Design the straight member between the shoulder fitting and the elbow fitting of a light robot arm. Datum: the member's shoulder end.

- Both fittings enter it with plugs 20.7 mm deep (in the arm's plane) and 25.7 mm wide. They are 50 mm long at the shoulder and 40 mm at the elbow, and are bonded with 0.15 mm of adhesive a side.
- The fittings' shoulders stand 296 mm apart.
- M5 cross threads in the plugs, running in the arm's plane, lie at 12, 38 and 276 mm.
- Bending: up to 110 Nm in the arm's plane and 45 Nm sideways; twist: up to 50 Nm.
- A push rod and a crank swing alongside; keep within 45 mm depth and 34 mm width.
- Every gram here is lifted by the shoulder drive.
- Outdoor use. Yearly need: one.

With the bond line, the plugs ask for an inside of 21 × 26 mm. A 2 mm wall makes that a 25 × 30 mm box section, sawn to 296 mm; the part needs no other shaping than its cross holes.

The wall is checked where it is weakest. The screws pass through the upper and lower walls, which bending loads most. With a 5.5 mm hole in each, 110 Nm gives about 85 MPa. 6063-T6, the usual alloy for drawn and extruded sections, yields at about 170 MPa. Sideways, 45 Nm gives about 27 MPa in the full section.

The closed section also resists twist, which an open channel of the same mass would not. The tube weighs about 160 g. Three pairs of holes match the plugs' threads; the screws hold the fittings while the adhesive sets and secure them afterwards. Powder coat protects the outside.

The part in FreeCAD (millimetres):

```python
"""Upper arm tube. x = 0 is the shoulder's pivot axis; the tube's shoulder end, the brief's datum, lies at x = 45. Depth runs along Y, width along Z."""

import FreeCAD as App
import Part
from FreeCAD import Vector

UPPER_L = 400
UPPER_TUBE = (25, 30)
TUBE_WALL = 2
ROOT_SEAM = 45
TONGUE_SEAM = 59
PLUG_SCREW_AT = 20
ROOT_SCREW_AT = (12, 38)
CLEAR = {3: 3.4, 4: 4.5, 5: 5.5, 6: 6.6, 8: 9, 12: 13}
UPPER_SCREWS = [*(ROOT_SEAM + x for x in ROOT_SCREW_AT), UPPER_L - TONGUE_SEAM - PLUG_SCREW_AT]
size = UPPER_TUBE
start = ROOT_SEAM
end = UPPER_L - TONGUE_SEAM
screws = UPPER_SCREWS

tube = Part.makeBox(end - start, size[0], size[1], Vector(start, -size[0] / 2, -size[1] / 2))
bore = Part.makeBox(
    end - start,
    size[0] - 2 * TUBE_WALL,
    size[1] - 2 * TUBE_WALL,
    Vector(start, -size[0] / 2 + TUBE_WALL, -size[1] / 2 + TUBE_WALL),
)
tube = tube.cut(bore)
for x in screws:
    hole = Part.makeCylinder(CLEAR[5] / 2, size[0] + 2, Vector(x, -size[0] / 2 - 1, 0), Vector(0, 1, 0))
    tube = tube.cut(hole)

result = tube
Part.show(result)
```
